- The red pad on top of a robotic mower that anybody hits to stop it. It must be found at a glance and work with a flat hand or a foot's edge.
- It sits on a rocker that does the moving. The seat is a dish 0.6 mm deep, 38 mm fore and aft and 111 mm wide at the front, 97 at the rear.
- The rocker has two 3.5 mm holes, 28 mm to each side of the middle and 17 mm behind the pad's front edge. Screws of 2.9 mm come up through them and reach 7.7 mm above the seat.
- Load: a hand's 80 N, from above or aslant.
- Full sun and rain for years; the colour must last.
- 60,000 pieces a year.

Colour and sunlight settle the material: ASA, coloured right through, so scratches stay red.

The pad fills the dish with a little room all round: 108 mm wide at the front, 94 at the rear and 35 deep. It stands 9.6 mm high, enough to be felt and hit without looking. Front and sides lean in by 30° and the rear by 38°, so a slanting push still presses it down and a passing branch slides off. The edges are rounded to 3.5 mm.

Underneath it is a shell with 2 mm walls, open at the bottom; a solid block would sink and show marks on the visible face. The walls stand on the rocker and carry the hand's push straight into it.

Two bosses, 5.8 mm across at the foot, meet the rocker's holes. Their 2.3 mm holes are 8.3 mm deep, so the screws don't bottom, and no screw shows from above.

CAD program (CadQuery, mm):

```python
"""Stop key. It stands on the seat at z = 0 with its front toward -y; y = 0 is the line of the screws, 17 behind the front edge."""

from math import atan2, cos, radians, sin, tan
import cadquery as cq

KEY = [(54, -17), (47, 18)]
KEY_HEIGHT = 9.6
KEY_TAPER = 30
KEY_SCREWS = [(28, 0), (-28, 0)]
PILOT = {2.9: 2.3, 3.5: 2.8, 4.2: 3.4}  # for the thread-forming screws


def pegs(points, d, height, draft):
    cone = cq.Solid.makeCone(d / 2, d / 2 - height * tan(radians(draft)), height)
    return cq.Workplane("XY").pushPoints(points).eachpoint(lambda loc: cone.moved(loc))


def key_shell(depth):
    """The block that lies so deep under the faces of the key, with rounded edges; its base is sharp."""
    (x0, y0), (x1, y1) = KEY
    front, back = radians(KEY_TAPER), radians(KEY_TAPER + 8)
    bottom, top = -depth, KEY_HEIGHT - depth

    def front_y(z):
        return y0 + z * tan(front) + depth / cos(front)

    def back_y(z):
        return y1 - z * tan(back) - depth / cos(back)

    block = (
        cq.Workplane("YZ")
        .polyline([(front_y(bottom), bottom), (back_y(bottom), bottom), (back_y(top), top), (front_y(top), top)])
        .close()
        .extrude(70, both=True)
    )

    heading, rise = atan2(x0 - x1, y1 - y0), radians(KEY_TAPER)
    normal = (cos(rise) * cos(heading), cos(rise) * sin(heading), sin(rise))
    side = (
        cq.Workplane(cq.Plane(origin=(x0, y0, 0), xDir=(x1 - x0, y1 - y0, 0), normal=normal))
        .workplane(offset=-depth)
        .rect(200, 200)
        .extrude(100)
    )
    return block.cut(side).cut(side.mirror("YZ")).edges("not <Z").fillet(3.5 - depth)


key = (
    key_shell(0)
    .cut(key_shell(2))
    .union(pegs(KEY_SCREWS, 5.8, KEY_HEIGHT - 1, -1))
    .cut(pegs(KEY_SCREWS, PILOT[2.9], KEY_HEIGHT - 1.3, 0.6))
)

result = key
```
